Closes the hub of a model tank's rear track wheel and hides the screw that holds the wheel on.

1. The hub's face is flat, 19.6 mm across; take it as zero. Its bore is 7.99 mm, and a bearing lies 4 mm down.
2. A screw head 4.8 mm across stands in the bore, its top 2.5 mm below the face.
3. The cap turns with the wheel at up to 600 rpm and must stay on over bumps, yet come off with a small screwdriver, many times, without marking the hub.
4. Keep dust and splashes out of the bearing.
5. It should look like a domed scale hub cap with a ring of small bolts.
6. Nothing may stand more than 12.5 mm outboard of the face, where the track ends.
7. We need 2,000 a year.

The bolt ring and dome decide the process: zinc die casting forms them at no extra work, and only the spigot is turned.

The spigot is 7.89 mm across and 2.7 mm long, a loose fit in the bore. A press fit would wear with each removal, so an O-ring of 1 mm cord does the holding. Its groove leaves 0.8 mm between root and bore, which squeezes the cord by a fifth. I estimate 30 N to pull the cap, to be tested. The same ring keeps dust out.

The spigot reaches 0.2 mm past the top of the screw head, so the cap is hollow: 5.2 mm inside, round a 4.8 mm head. That leaves 0.6 mm of zinc under the groove.

The flange is 15 mm across and lies flat on the hub, where a blade would find no edge. Two notches, 4 mm wide and 0.6 mm high, let it in. The dome rises 4.9 mm, inside eight bolt heads.

CAD program (CadQuery, mm):

```python
"""Idler cap."""

import cadquery as cq

DRAFT = 2  # on die castings
HUB_BORE = 7.99
CAP_SPIGOT = 2.7
CAP_PLAY = 0.1
CAP_WALL = 0.6
CAP_GROOVE = (1.3, 0.8)
PRY_NOTCH = (2, 4, 0.6)  # two under the flange of a cap that lies flat on its hub
IDLER_CAP_FACE = [(7.5, 0), (7.45, 1.3), (5.4, 1.3), (5.1, 2.2), (3.4, 3.6), (1.8, 4.2), (1.5, 4.7), (0, 4.9)]
IDLER_CAP_BOLTS = (6.4, 8, 1.2, 1.3, 0.7)


def bolt_heads(radius, count, d, level, height):
    """A ring of cast bolt heads."""
    head = cq.Solid.makeCone(d / 2 + 0.05, d / 2 - 0.25, height + 0.3)
    return (
        cq.Workplane("XY", origin=(0, 0, level - 0.3))
        .polarArray(radius, 0, 360, count)
        .eachpoint(lambda loc: head.moved(loc), True)
    )


def cap_groove(seat_d):
    """Root diameter and both sides of the groove for a cap's O-ring."""
    width, depth = CAP_GROOVE
    return seat_d - 2 * depth, -(CAP_SPIGOT + width) / 2, -(CAP_SPIGOT - width) / 2


def cap_body(face, seat_d):
    """A hub cap that is pushed into a seat by thumb, hollow for the screw's head."""
    root_d, low, high = cap_groove(seat_d)
    r, room = (seat_d - CAP_PLAY) / 2, root_d / 2 - CAP_WALL
    hollow = [(0, 1.9), (room - 1, 1.8), (room - 0.1, 0.2), (room, -CAP_SPIGOT)]
    spigot = [
        (r - 0.2, -CAP_SPIGOT),
        (r, 0.2 - CAP_SPIGOT),
        (r, low),
        (root_d / 2, low),
        (root_d / 2, high),
        (r, high),
        (r, 0),
    ]
    return cq.Workplane("XZ").polyline(face + hollow + spigot).close().revolve(360, (0, 0, 0), (0, 1, 0))


def pry_notches(face):
    depth, width, height = PRY_NOTCH
    return (
        cq.Workplane("XY")
        .pushPoints([(0, -face[0][0]), (0, face[0][0])])
        .rect(width, 2 * depth)
        .extrude(height, taper=DRAFT)
    )


result = (
    cap_body(IDLER_CAP_FACE, HUB_BORE)
    .cut(pry_notches(IDLER_CAP_FACE))
    .union(bolt_heads(*IDLER_CAP_BOLTS))
)
```
